This upright wall separates two drive bays in a rack server and guides a tray on each side with 0.3 mm of play. It stands between a floor and a shelf, both 1 mm thick and 28.2 mm apart, which have 3.1 mm holes at 20, 80 and 140 mm from the front edge, countersunk to 5.1 mm on their far sides; nothing may stand proud there. The right-hand tray's lever has a toe 3.5 mm high, centred 9.75 mm above the floor. It reaches through the wall, bears forward on it 2.5 mm behind the front edge with up to 200 N, and sweeps no further back than 9 mm. The left-hand tray leaves 2.4 mm free beside the wall up to 11 mm above the floor, but only 0.3 mm if it is upside down, and must then be stopped. The server needs three, 60,000 a year.

The wall has to guide, take the lever's pull and hold floor and shelf together without proud heads. I stamp it from 1 mm galvanised steel, 160 mm long.

Six tabs, 2.8 x 1 mm, measure 2.97 mm across their corners, so they pass the 3.1 mm round holes. A chisel punch then spreads each one to a dovetail 4.4 mm long inside the countersink. That needs no rivets and ends flush.

The toe's window is 7.5 x 5.5 mm and starts 2.5 mm behind the front edge. The strip left in front is a short beam held at both ends. With 200 N spread over 3.5 mm it bends at about 115 MPa, which mild steel bears.

A dimple 1.5 mm high, 6 mm above the floor, faces the left bay. It clears an upright tray by 0.9 mm and blocks the full-width wall of an inverted one.

The model, in CadQuery:

```python
"""Bay divider. Heights count from the floor's underside, 1 mm below the face that the wall stands on; y counts back from the front edge."""

from math import radians, tan
import cadquery as cq

T = 1  # sheet of wall, floor and shelf
SHELF_Z = 29.2  # leaves 1.3 for air over each drive
BAY_STAKE_Y = (20, 80, 140)
RIVET_D, RIVET_HEAD, STAKE_W, STAKE_SPREAD = 3.1, 5.1, 2.8, (4.4, 1.5)
SINK = (RIVET_HEAD - RIVET_D) / 2 / tan(radians(60))
BAY_KEY, BAY_KEY_Y, BAY_KEY_Z = (2, 1.5), 25.5, 7  # a dimple in each bay's right wall stops a tray that is upside down
LEVER_Z = (3.1, 12.5)
LEVER_PLATE = 3.5
TOE_WINDOW = (7.5, 5.5)
TOE_Z = LEVER_Z[1] - LEVER_PLATE / 2
PIN_Y = 2.5

LEFT = (-1, 0, 0)


def emboss(body, x, top, h, t=T):
    """A round top of that diameter, on a wall of 45 degrees."""
    mound = cq.Workplane(
        obj=cq.Solid.makeCone(top / 2 + h, top / 2, h, cq.Vector(x, BAY_KEY_Y, BAY_KEY_Z), cq.Vector(*LEFT))
    )
    return body.union(mound).cut(mound.translate((t, 0, 0)))


def divider(y, top, stake_y):
    """An upright strip; a blunt chisel punch spreads each tab to a dovetail in the countersinks of floor and roof."""
    strip = (
        cq.Workplane("XY", origin=(0, (y[0] + y[1]) / 2, T))
        .box(T, y[1] - y[0], top - T, centered=(True, True, False))
    )
    window = cq.Workplane("XY", origin=(0, PIN_Y + TOE_WINDOW[0] / 2, TOE_Z)).box(2 * T, *TOE_WINDOW)
    strip = strip.cut(window)

    dovetail = cq.Workplane(
        obj=cq.Solid.makeCone(RIVET_D / 2, RIVET_HEAD / 2, SINK, cq.Vector(0, 0, T - SINK), cq.Vector(0, 0, 1))
    ).intersect(
        cq.Workplane("XY", origin=(0, 0, T - SINK))
        .box(STAKE_SPREAD[1], STAKE_SPREAD[0], SINK, centered=(True, True, False))
    )
    tab = cq.Workplane("XY").box(T, STAKE_W, T - SINK, centered=(True, True, False)).union(dovetail)
    for place in stake_y:
        strip = strip.union(tab.mirror("XY").translate((0, place, T)))
        strip = strip.union(tab.translate((0, place, top)))
    return strip


result = emboss(divider((0, 160), SHELF_Z, BAY_STAKE_Y), -T / 2, *BAY_KEY)
```
